- Closes the wire side of a surgical robot's upper arm against splashes and wiping.
- Datum: shoulder axis at (0, 0), elbow axis at (305, 0); heights from the arm's milled seat. Sizes in mm.
- The seat's rim lies 4 inside this line: radius 53 round the elbow; above, a crowned arc of radius 900 about (127.6, −828.2); below, a hollow arc of radius 400 about (166, −431.1); toward the shoulder, 30 radius corners centred at x 128.
- A gasket fills the first 0.8.
- M3 threads at (322.2, ±40.5), (232, 56.7), (109, 49), (140, −23) and (220, −25.7).
- Wires rise to 15 above the seat.
- A drape slides over the outside and must not snag.
- Flame-retardant; 60 a year.

A curved shell at 60 a year does not pay for a mould, so it is printed in flame-retardant ABS, sanded and sealed with paint.

The wall is 2.5 mm. The dome tops out 21 mm above the seat, which leaves 18.5 mm inside for wires that need 15. Its sides lean in by 3 mm and meet the top in an 18 mm radius, so a drape slides over it. The rim follows the arm's own outline, 4 mm in, and the two surfaces run into each other.

Six M3 screws press it on the gasket. Each passes a solid boss and bears 4 mm above the seat, with 3.2 mm of plastic under its head. The heads lie in scallops that open to the rim: they stay below the dome, and a swab can wipe the scallops above them, but not the 0.4 mm gap round each head; at 6.3 mm wide the scallops are too narrow for a finger in a cloth. Sharp edges where the scallops cut the dome could catch the drape, so they are rounded to 0.5 mm.

CAD program (CadQuery, mm):

```python
"""Upper cable cover.

z = 0 is the arm's middle plane. The cover is drawn on +z and mirrored at the end: the milled seat then lies at z = -62, and the dome rises from it toward -z.
"""

import math
import cadquery as cq


def polar(radius, angle, about=(0, 0)):
    return about[0] + radius * math.cos(math.radians(angle)), about[1] + radius * math.sin(math.radians(angle))


CLEAR = {2.5: 2.9, 3: 3.4, 4: 4.5, 5: 5.5, 6: 6.6, 8: 9, 10: 11, 12: 13.5}
HEAD = {2.5: 4.5, 3: 5.5, 4: 7, 5: 8.5, 6: 10, 8: 13, 10: 16, 12: 18}
UPPER_ARM = 305
UPPER_SEAT = 62
UPPER_COVER = 83
BARREL_R = 62
UPPER_EAR = 53
COVER_WALL = 2.5
GASKET_GAP = 0.8
SCALLOP_EDGE = 0.5  # radius where a scallop cuts the dome, so that a drape slides over it


def bow(a, b, r):
    """The disc of radius r whose rim leads from disc a to disc b; a negative r is hollow."""
    ra, rb, span = abs(r - a[2]), abs(r - b[2]), math.dist(a[:2], b[:2])
    swing = math.acos((ra**2 + span**2 - rb**2) / (2 * ra * span))
    return (*polar(ra, math.degrees(math.atan2(b[1] - a[1], b[0] - a[0]) + math.copysign(swing, r)), a), r)


def wraps(discs):
    """For a line drawn tight anticlockwise round discs (x, y, r): each disc, its outward normal where the line arrives, and the angle wrapped."""
    normals = [math.degrees(math.atan2(b[1] - a[1], b[0] - a[0]) - math.acos(round((a[2] - b[2]) / math.dist(a[:2], b[:2]), 11))) for a, b in zip(discs, discs[1:] + discs[:1])]
    return [(d, n0, (n1 - n0) % 360 if d[2] > 0 else -((n0 - n1) % 360)) for d, n0, n1 in zip(discs, normals[-1:] + normals, normals)]


def outline(discs, inset, z):
    """That line at height z, drawn in by inset: arcs that touch, and a straight from the last disc to the first."""
    runs = wraps(discs)
    first, arrival, _ = runs[0]
    line = cq.Workplane("XY", origin=(0, 0, z)).moveTo(*polar(first[2] - inset, arrival, first))
    for disc, start, wrap in runs:
        line = line.threePointArc(polar(disc[2] - inset, start + wrap / 2, disc), polar(disc[2] - inset, start + wrap, disc))
    return line.close()


def boss(d, z0, z1, at):
    return cq.Workplane("XY", origin=(0, 0, z0)).pushPoints(at).circle(d / 2).extrude(z1 - z0)


SHOULDER_DISC, ELBOW_DISC = (0, 0, BARREL_R), (UPPER_ARM, 0, UPPER_EAR)
UPPER_BELLY, UPPER_BACK = bow(SHOULDER_DISC, ELBOW_DISC, -400), bow(ELBOW_DISC, SHOULDER_DISC, 900)


def beside(big, r, x):
    """The disc of radius r at x that touches the upper arm's back or belly from inside."""
    return x, big[1] + math.sqrt((big[2] - r) ** 2 - (x - big[0]) ** 2), r


discs = [beside(UPPER_BELLY, 30, 128), UPPER_BELLY, ELBOW_DISC, UPPER_BACK, beside(UPPER_BACK, 30, 128)]
inset, low, top, edge, thread, under = 4, UPPER_SEAT, UPPER_COVER, 18, 3, 4
screws = [*(polar(44, a, ELBOW_DISC) for a in (-67, 67)), beside(UPPER_BACK, 9, 232)[:2], (109, 49), *(beside(UPPER_BELLY, 9, x)[:2] for x in (140, 220))]
nearest = [ELBOW_DISC, ELBOW_DISC, UPPER_BACK, discs[-1], UPPER_BELLY, UPPER_BELLY]  # the disc whose rim each screw is next to
lean = (top - low) / 7


def flank(disc, angle, wall, start):
    """The wall's profile at that angle of a disc's rim, with +x outward and +y up."""
    x, y = polar(1, angle)
    plane = cq.Plane(origin=(*polar(disc[2], angle, disc), 0), xDir=(x, y, 0), normal=(y, -x, 0))
    corner, crown, inner = -(inset + lean + wall), top - wall, -(inset + lean + edge)
    tilt = math.atan2(lean, crown - start)
    leg = (edge - wall) / math.tan(math.pi / 4 + tilt / 2)
    return (
        cq.Workplane(plane)
        .moveTo(-(inset + wall), start)
        .lineTo(corner + leg * math.sin(tilt), crown - leg * math.cos(tilt))
        .tangentArcPoint((corner - leg, crown), relative=False)
        .lineTo(inner, crown)
        .lineTo(inner, start)
        .close()
    )


def dome(wall, start):
    """A solid whose wall follows the outline round the discs: draft, crown and rounded edges."""
    body = outline(discs, inset + lean + edge, start).extrude(top - wall - start)
    runs = wraps(discs)
    for disc, angle, wrap in runs:
        body = body.union(flank(disc, angle, wall, start).revolve(abs(wrap), (-disc[2], 0), (-disc[2], math.copysign(1, wrap))))
    first, arrival, _ = runs[0]
    last = discs[-1]
    straight = math.dist(polar(last[2], arrival, last), polar(first[2], arrival, first))
    return body.union(flank(first, arrival, wall, start).extrude(straight))


def scalloped(e):
    """Whether an edge is one where a scallop cuts the dome."""
    if e.geomType() == "CIRCLE":  # where the floors meet the dome's side
        return e.radius() > HEAD[thread] and abs(e.Center().z - low - under) < 0.1
    return e.geomType() != "LINE"


room = dome(COVER_WALL, low - 1).cut(boss(3 * thread + 1, low - 1, top, screws))

shell = dome(0, low + GASKET_GAP)
width = HEAD[thread] + 0.8
for at, disc in zip(screws, nearest):  # each head lies in a scallop, which opens to the rim
    rim = polar(abs(disc[2]), math.degrees(math.atan2(at[1] - disc[1], at[0] - disc[0])), disc)
    floor = cq.Plane(
        origin=((at[0] + rim[0]) / 2, (at[1] + rim[1]) / 2, low + under),
        xDir=(rim[0] - at[0], rim[1] - at[1], 0),
        normal=(0, 0, 1),
    )
    shell = shell.cut(cq.Workplane(floor).slot2D(math.dist(at, rim) + width, width).extrude(top - low - under))
shell = shell.edges().filter(scalloped).fillet(SCALLOP_EDGE)

shell = (
    shell.cut(room)
    .cut(boss(76, low, low + 1, [ELBOW_DISC[:2]]))
    .cut(boss(CLEAR[thread], low, top, screws))
)

result = shell.mirror("XY")
```
